- Closes the front end of the right side cover on a slope tractor, against grass and brush.
- Datum: x outward from the machine's centre plane, z from the ground.
- Inner neighbour: the front plate's edge at x 204.
- The cover's outline: x 270 from z 442 to 560, out to 315 at z 622, upright to 772, then in to 204 at z 812.
- The cover's front edge sweeps back 22° from the front plate's corner. Above z 622 it also leans back 15.5°.
- Five M4 nuts behind that edge: x 303 at z 645, 692 and 739; x 258 at z 467 and 538.
- Knocks from branches only. Outdoors, visible.
- 25 a year.

The surface to close is two flat planes that meet at z 622, so a sheet with one bend fits it exactly and no form tool is needed. Because the face is swept 22°, the 15.5° lean becomes a bend of about 14° in the sheet.

I use 2 mm 5052-H32. It bends cleanly at a 2 mm inside radius, resists weather and is stiff enough for branches on a piece about 120 mm wide.

The laser cuts the outer edge to the cover's outline, with its steps at the waist and shoulder. The inner edge stops at x 205.3 on the outer face. As the sheet stands at 22°, its rear corner lies at 204.5, so 0.5 mm remains to the front plate and coated edges do not rub. The top edge ends at z 810.5, just under the cover's top.

Five 4.5 mm holes take M4 screws from the front, about 13 mm in from the outer edge, measured on the sheet.

CAD program (FreeCAD, mm):

```python
"""Right cover nose. Here x runs to the machine's left, so this part lies at negative x; y runs to the rear, z up from the ground."""

from math import cos, degrees, radians, sin, tan
import FreeCAD as App
import Part
from FreeCAD import Vector

CLEAR = {3: 3.4, 4: 4.5, 5: 5.5, 6: 6.6, 8: 9, 10: 11, 12: 13.5, 14: 15.5}  # clearance holes
BODY_HALF = 204
FRONT_Y = -360
LEAN = tan(radians(15.5))
TOP_Z = 810
COVER_T = 2
COVER_X = 315
WAIST_X = 270
COVER_TOP, SHOULDER_Z, BELT_Z, WAIST_Z, HEM_Z = TOP_Z + COVER_T, 772, 622, 560, 442
NOSE_ANGLE = 22
NOSE_SPOTS = [(COVER_X - 11.9, z) for z in (645, 692, 739)] + [(WAIST_X - 11.8, z) for z in (467, 538)]


def polar(r, angle):
    return r * cos(radians(angle)), r * sin(radians(angle))


def outline(points):
    """A polygon as a face."""
    return Part.Face(Part.makePolygon([*points, points[0]]))


def bent(outer, inner, bend, t, r, normal):
    """Sheet with one bend. Outer and inner are the corners along the sheet's two edges, bend is the index of the corners
    on the bend line, which runs along the normal. The metal lies left of the path; r is the inside radius."""
    ways = []
    for k in (bend - 1, bend):
        way = outer[k + 1] - outer[k]
        way = way - normal * way.dot(normal)
        ways.append(way.normalize())
    lefts = [normal.cross(way) for way in ways]
    turn = ways[0].getAngle(ways[1])
    radius = r + t
    setback = radius * tan(turn / 2)

    start = [edge[bend] - ways[0] * setback for edge in (outer, inner)]
    end = [edge[bend] + ways[1] * setback for edge in (outer, inner)]
    first = outline([*outer[:bend], start[0], start[1], *inner[:bend][::-1]]).extrude(lefts[0] * t)
    last = outline([end[0], *outer[bend + 1:], *inner[bend + 1:][::-1], end[1]]).extrude(lefts[1] * t)
    edge = outline([start[0], start[1], start[1] + lefts[0] * t, start[0] + lefts[0] * t])
    curve = edge.revolve(start[0] + lefts[0] * radius, normal, degrees(turn))
    return first.multiFuse([curve, last]).removeSplitter()


COVER_SECTION = [(WAIST_X, HEM_Z), (WAIST_X, WAIST_Z), (COVER_X, BELT_Z), (COVER_X, SHOULDER_Z), (BODY_HALF, COVER_TOP)]
COVER_EDGE_X = BODY_HALF + 0.5


def nose_y(x, z):
    """The outer face of a cover's nose."""
    return FRONT_Y + (x - BODY_HALF) * tan(radians(NOSE_ANGLE)) + LEAN * max(z - BELT_Z, 0)


def on_nose(x, z):
    """The nose's outer face at that spot: the point and the way out."""
    lean = LEAN if z > BELT_Z else 0
    return Vector(x, nose_y(x, z), z), Vector(tan(radians(NOSE_ANGLE)), -1, lean).normalize()


crease = Vector(*polar(1, NOSE_ANGLE), 0)
edge = [(COVER_EDGE_X + 4, COVER_TOP - 1.5), *COVER_SECTION[-2::-1]]
outer = [Vector(x, nose_y(x, z), z) for x, z in edge]
inner = [Vector(COVER_EDGE_X + 0.8, nose_y(COVER_EDGE_X + 0.8, z), z) for x, z in edge]
part = bent(outer, inner, 2, COVER_T, 2, crease)

holes = []
for spot in NOSE_SPOTS:
    point, out = on_nose(*spot)
    holes.append(Part.makeCylinder(CLEAR[4] / 2, COVER_T + 2, point + out, out * -1))
part = part.cut(holes)

result = part.mirror(Vector(0, 0, 0), Vector(1, 0, 0))
Part.show(result)
```
